Please design the finger nut that sets the sealing load of a laboratory valve; 3,000 a year.

It runs on the plug's PTFE tail, threaded M8 × 1.25. Two flats 6 mm apart interrupt that thread, so it bears on two arcs only. The nut presses on a rubber ring of 8 mm bore and 2 mm cord, squeezed to 1.6 mm in use. With the nut's pressing face as datum, the tail then ends 7.9 mm further out.

The ring pushes back with 40 N at the normal setting and about 120 N when the nut is finger-tight, at 0.2 N·m. Users reset it for hot and cold runs and take it off to rinse the valve, always without tools. It sees 0 to 110 °C and splashes of solvent, but is not in the flow.

With only two arcs of thread to hold, I want as many turns as the tail allows. The nut is 7 mm long, which spans 5.6 turns, lead-ins included, and leaves 0.9 mm of tail showing.

It is moulded in red polypropylene with a cored hole, then drilled and tapped; that avoids an unscrewing core in the mould. The outside is 14 mm, with 1° of draft for release and 1 mm rounded edges. That leaves about 3 mm of wall outside the thread.

The pressing face is flat from the 8.2 mm thread lead-in out to 12 mm, so the ring, centred on 10 mm, lies on it squarely. The rim is smooth. At 0.2 N·m two opposed fingers each need 0.2 / 0.014 = 14 N of drag, and proportionally less at the normal setting. Grip with wet gloves is still to be tested.

CAD program (FreeCAD, mm):

```python
"""Nut. Finger nut; it is moulded with a smaller, tapered hole."""

from math import radians, tan
import FreeCAD as App
import Part
from FreeCAD import Vector

TAIL_D = 8
NUT_D, NUT_L, NUT_EDGE, NUT_CROWN, DRAFT = 14, 7, 1, 0.5, 1
NUT_MOUTH = 8.2  # lead-in of the thread

hole = TAIL_D
taper = 0

lead, lean = (NUT_MOUTH - hole) / 2, NUT_L * tan(radians(DRAFT))
profile = [
    (hole / 2, lead), (NUT_MOUTH / 2, 0), (NUT_D / 2, 0), (NUT_D / 2 - lean, NUT_L - NUT_CROWN),
    (NUT_MOUTH / 2, NUT_L), ((hole - taper) / 2, NUT_L - lead)]
points = [Vector(x, 0, z) for x, z in profile]
face = Part.Face(Part.makePolygon(points + points[:1]))
nut = face.revolve(Vector(0, 0, 0), Vector(0, 0, 1), 360)

# the two outer rims
rims = [
    e for e in nut.Edges
    if isinstance(e.Curve, Part.Circle) and e.Curve.Radius > NUT_MOUTH / 2 + NUT_EDGE]
nut = nut.makeFillet(NUT_EDGE, rims)

result = nut
Part.show(result)
```
